A badge reel's acetal spool is open at the front, where its spiral spring goes in. This lid shuts the spring in and is the spool's front bearing. Take z = 0 at the lid's back face.

Its seat in the spool is 23.0 mm across and 0.8 mm deep; the lid rests there on twelve ribs that reach inward to a radius of 9.6 mm. The spring's strip ends 0.15 mm behind z = 0. The bearing runs on a fixed ABS sleeve, 6.0 mm across with a 0.2 mm rounded end, that passes through the lid from z = 0 on. The case cover lies at z = 1.2, and the spool needs about 0.2 mm of end play there.

When the cord snags, the bearing takes 11 N sideways. The lid turns with the spool and must go in without tools beyond a hand press. Indoor use; 20,000 are needed a year.

The lid rubs on an ABS sleeve, so it is moulded in acetal, like the spool it sits in.

It is pressed in: 23.08 mm across in a 23.0 mm seat, with a 0.2 mm radius on the back edge to lead it in. That fit is finer than mouldings repeat, and some lids will be loose. They still work, because the ribs behind and the cover in front leave a loose lid nowhere to go.

The plate is 0.8 mm thick, flush with the spool's edge. Round the bore a hub 0.7 mm wide stands 0.2 mm higher. It lengthens the bore to 1 mm and is the only face that can touch the cover, at a small radius where friction costs little. It leaves the 0.2 mm of end play asked for.

The bore is 6.2 mm, 0.1 mm a side. Between the rounded edges of bore and sleeve 0.5 mm of straight bearing is left, which carries 11 / (6 x 0.5) = 3.7 MPa.

The part in OpenSCAD (millimetres):

```openscad
// Spool lid. Pressed into the drum, it shuts the spring in and is the spool's front bearing.

$fn = 96;

DRUM_R = 12.3;
DRUM_T = 0.8;
LID_T = 0.8;
ROOM_R = DRUM_R - DRUM_T;
HUB_W = 0.7;
HUB_H = 0.2;
ROOT_R = 0.3;
PLAY = 0.2;
GRIP = 0.04;
SLEEVE_D = 6;

bore = (SLEEVE_D + PLAY) / 2;
rim = ROOM_R + GRIP;

// Points of a quarter circle, counterclockwise from the angle start
function quarter(centre, r, start, steps = 16) =
    [for (i = [0 : steps]) let (a = start + 90 * i / steps) centre + r * [cos(a), sin(a)]];

rotate_extrude()
    polygon(concat(
        [[bore, 0]],
        quarter([rim - PLAY, PLAY], PLAY, -90),
        [
            [rim, LID_T],
            [bore + HUB_W + HUB_H, LID_T],
            [bore + HUB_W, LID_T + HUB_H],
        ],
        quarter([bore + ROOT_R, LID_T + HUB_H - ROOT_R], ROOT_R, 90)
    ));
```
